A sheet table stands on three pairs of legs. The legs are 50 x 50 steel tube with a 4 mm wall, and the two of a pair stand 770 apart, centre to centre. Each pair needs a tie low down, centred 235 above the floor, so that the legs can't spread or lean. The table is 700 high. Reckon with a sideways knock from a truck of about 1 kN at the top, shared by the three pairs. The tie carries none of the stack's weight. It is part of a painted weldment in a dusty hall, and 60 are made a year.

A knock of 1 kN gives each pair about 333 N, or 167 N a leg. Even if a leg's whole moment, 167 N x 700 mm = 117 N m, went into the tie, 50 x 50 x 4 tube would see only 12 MPa. Strength would allow a smaller section.

I still use that tube in S235, because it is the legs' own stock: one bar size on the saw, and faces that lie flush with the legs, so the frame can be welded flat on a table.

The length is the gap between the legs, 770 - 50 = 720 mm, with square cuts and no holes. Its full-width ends give the joints the stiffness that stops the legs leaning.

CAD program (CadQuery, mm):

```python
"""Table stretcher."""

import cadquery as cq

LEG_X = 385
LEG = 50
TABLE_WALL = 4
TABLE_R = 6
STRETCHER_L = 2 * LEG_X - LEG


def tube(w, h, wall, radius, length, plane="XY"):
    """A rectangular hollow section, centred on the plane."""
    profile = (
        cq.Sketch()
        .rect(w, h)
        .vertices()
        .fillet(radius)
        .reset()
    )
    bore = (
        cq.Sketch()
        .rect(w - 2 * wall, h - 2 * wall)
        .vertices()
        .fillet(radius - wall)
        .reset()
    )
    outer = cq.Workplane(plane).placeSketch(profile).extrude(length / 2, both=True)
    inner = cq.Workplane(plane).placeSketch(bore).extrude(length / 2, both=True)
    return outer.cut(inner)


result = tube(LEG, LEG, TABLE_WALL, TABLE_R, STRETCHER_L, "YZ")
```
